The sitter in an office chair turns this, under the seat's front, to set the recline spring, with up to 3 N m. It drives a steel nut on an upright bolt. Heights are from the nut's lower face.

The nut's hexagon is 19 mm across flats and 10 mm high; above it a round neck, 17 mm across and 3 mm high, must stand proud to bear on a thrust bearing. The spring's force stays in the nut, which must not drop out.

A non-turning steel cup surrounds the nut, with a 27 mm bore and a 52 mm flange whose underside is 9.5 mm below the datum. The spring stands on that flange; keep fingers off its lower coils.

The chair's housing has its lower edge 73 mm up, beside the spring. Your part rises up to 16 mm toward it and must stay 25 mm away. 20,000 a year.

A grooved cup around the spring's foot gives the hand a large grip and covers the lower coils. It is moulded in PA6-GF30, parted at the rim. At 60 mm across, 3 N m takes about 100 N at the rim. Six shallow grooves run up the outside.

The floor is 2.5 mm thick and lies 0.5 mm under the steel flange. The wall is 2.5 mm too and ends 30.5 mm above the datum, so with 16 mm of rise it stays 26 mm from the housing.

A boss in the middle, 26.2 mm wide at its foot, rises inside the 27 mm bore. The nut goes in from below: its hexagon fills a matching pocket and takes the torque, and its neck is pressed into a 16.9 mm hole, which keeps it in. The boss's end is 2.5 mm thick, so the 3 mm neck stands 0.5 mm proud and the bearing never touches plastic.

The part in CadQuery (millimetres):

```python
"""Tension knob. A grooved cup round the spring; the nut's neck is pressed into its boss from below, and the hexagon takes the torque.

z = 0 is the knob's underside, 12.5 mm below the nut's lower face. KNOB_LOW, BOLT_END and NUT_Z are heights from
the chair mechanism's own zero, 65.5 mm above the nut's lower face."""

import math

import cadquery as cq

KNOB_D, KNOB_LOW, KNOB_H, KNOB_WALL, KNOB_GROOVES = 60, -78, 43, 2.5, 6
TENSION_PITCH = 1.75
TURNS_SOFT = 2
BOLT_END = -69
NUT_AF = 19
NUT_H = 10
NUT_NECK_D = 17
NUT_Z = BOLT_END + TURNS_SOFT * TENSION_PITCH
CUP_BORE = 27

r, seat, boss_r, neck = KNOB_D / 2, NUT_Z + NUT_H - KNOB_LOW, CUP_BORE / 2 - 0.4, NUT_NECK_D / 2 - 0.045

knob = (
    cq.Workplane("XZ")
    .polyline([(neck, seat), (0, seat), (0, 0), (r - 0.7, 0), (r, KNOB_H), (r - KNOB_WALL, KNOB_H),
               (r - KNOB_WALL - 0.6, KNOB_WALL), (boss_r, KNOB_WALL),
               (boss_r - 0.3, seat + KNOB_WALL), (neck, seat + KNOB_WALL)])
    .close()
    .revolve(360, (0, 0, 0), (0, 1, 0))
)

# Both corners of the cup's floor, then the boss's rim, then the outer foot
knob = knob.faces(">Z[1]").edges("%CIRCLE").fillet(0.8)
knob = knob.edges("%CIRCLE").filter(lambda e: abs(e.radius() - (boss_r - 0.3)) < 0.001).fillet(1.5)
knob = knob.faces("<Z").edges("%CIRCLE").fillet(3)

# Hexagon for the nut, wider towards the open bottom
hex_af = NUT_AF + 0.1
mouth_af = hex_af + 2 * seat * math.tan(math.radians(0.55))
corners = math.cos(math.radians(30))
nut = (
    cq.Workplane("XY")
    .polygon(6, mouth_af / corners)
    .workplane(offset=seat)
    .polygon(6, hex_af / corners)
    .loft(ruled=True)
)

groove = cq.Solid.makeCone(1.4, 0.8, KNOB_H)
grooves = (
    cq.Workplane("XY")
    .polarArray(r, 90, 360, KNOB_GROOVES)
    .eachpoint(lambda loc: groove.moved(loc))
)

result = knob.cut(nut).cut(grooves)
```
